- Raises a laser scanner above the deck of an indoor robot. x and y count from the robot's axis, y to the rear, z from the deck.
- Under the deck are M5 threads at x = ±48, y = -50 and 18. A cable hole of 20 mm lies at the origin.
- On top, at z = 117, stand four 12.7 mm pillars with M5 threads on a 72 mm square, and between them a motion sensor with two M4 threads 34 mm apart.
- Two loudspeakers, 117 mm high, stand in front, from x = -84 to 84, with their backs at y = -62. Flat bars tie their tops to this part by M4 threads at x = ±68, y = -45 and 24. A strap round them is riveted to its sides at y = -52, z = 25.
- Fairings begin at x = ±84.5, a switch plate at y = 75.
- A hand may push the scanner with 30 N, 280 mm above the deck.
- Five a year.

Cables must come up inside and leave at the back, so I fold a bridge from one sheet: a top, two sides and two feet, open in front and behind. It's 168 mm wide to match the loudspeakers, 108 mm deep and 117 mm high.

The fairings leave no room for feet outside, and the threads lie at x = ±48. The feet therefore turn inwards. Their screws are reached through 11 mm holes in the top, straight above them.

A sideways push bends the feet and the sides. Each row of screws takes 30 x 280/96 = 88 N, which acts 34.5 mm from the side wall: 3,020 N mm. In 3.04 mm sheet, 108 mm wide, that makes 3,020/166 = 18 MPa. At the upper bends each side's 15 N x 117 mm comes on top, which makes 29 MPa.

5052 bends well at an inside radius of 3 mm, and laser cutting puts all the holes in the flat blank. The four M4 threads are press-in nuts. Two holes at the rear edge of the top take a cable tie. The powder coat leaves the press-nut holes free.

The part in FreeCAD (millimetres):

```python
"""Pedestal."""

import FreeCAD as App
import Part
from FreeCAD import Vector

SIDES = (1, -1)
PLATE = 3.04
CLEAR = {3: 3.4, 4: 4.5, 5: 5.5, 6: 6.6}  # ISO 273, medium
CLINCH = {4: (5.4, 7.9, 2), 5: (6.4, 8.7, 2)}  # self-clinching nuts: shank, body, height
RIVET_HOLE = 4.2
PROFILE = 20
RAIL_X = 48
PEDESTAL_X, PEDESTAL_FRONT, PEDESTAL_BACK, PEDESTAL_H = 84, -62, 46, 117
PEDESTAL_SCREW_Y, ACCESS_HOLE = (-50, 18), 11
PEDESTAL_TIE, PEDESTAL_TIE_Y = 13, 36
STRAP_Z = 25
STRAP_LAP = 20
BAR_X = 68
BAR_SCREW_Y = (-70, -45, 24)
PILLAR_GRID = 72
IMU_SCREWS = 34


def grid(width, length, x=0, y=0):
    """Four corners of a hole pattern."""
    return [(x + i * width / 2, y + j * length / 2) for i in SIDES for j in SIDES]


def pair(spacing, x=0, y=0):
    return [(x + s * spacing / 2, y) for s in SIDES]


def rounded_block(inset, radius):
    """Block as deep as the pedestal, inset from its outside, with its long edges rounded."""
    depth = PEDESTAL_BACK - PEDESTAL_FRONT
    block = Part.makeBox(
        2 * (PEDESTAL_X - inset),
        depth,
        PEDESTAL_H - 2 * inset,
        Vector(inset - PEDESTAL_X, PEDESTAL_FRONT, inset),
    )
    return block.makeFillet(radius, [e for e in block.Edges if abs(e.BoundBox.YLength - depth) < 0.01])


def drills(diameter, points, z):
    """Cylinders that go through one plate, from z upwards."""
    return [Part.makeCylinder(diameter / 2, PLATE, Vector(x, y, z)) for x, y in points]


PEDESTAL_FEET = [(s * RAIL_X, y) for s in SIDES for y in PEDESTAL_SCREW_Y]

# Strip that is bent to an inside radius of one thickness, open between the feet
pedestal = rounded_block(0, 2 * PLATE).cut(rounded_block(PLATE, PLATE))
foot_x = RAIL_X - PROFILE / 2
pedestal = pedestal.cut(
    Part.makeBox(
        2 * foot_x,
        PEDESTAL_BACK - PEDESTAL_FRONT + 2,
        2 * PLATE + 1,
        Vector(-foot_x, PEDESTAL_FRONT - 1, -1),
    )
)

top = PEDESTAL_H - PLATE
holes = drills(CLEAR[5], PEDESTAL_FEET, 0)
holes += drills(ACCESS_HOLE, PEDESTAL_FEET, top)
holes += drills(CLEAR[5], grid(PILLAR_GRID, PILLAR_GRID), top)
holes += drills(CLEAR[4], pair(IMU_SCREWS) + pair(PEDESTAL_TIE, y=PEDESTAL_TIE_Y), top)
holes += drills(CLINCH[4][0], [(s * BAR_X, y) for s in SIDES for y in BAR_SCREW_Y[1:]], top)
holes.append(
    Part.makeCylinder(
        RIVET_HOLE / 2,
        2 * PEDESTAL_X + 2,
        Vector(-PEDESTAL_X - 1, PEDESTAL_FRONT + STRAP_LAP / 2, STRAP_Z),
        Vector(1, 0, 0),
    )
)

result = pedestal.cut(holes)
Part.show(result)
```
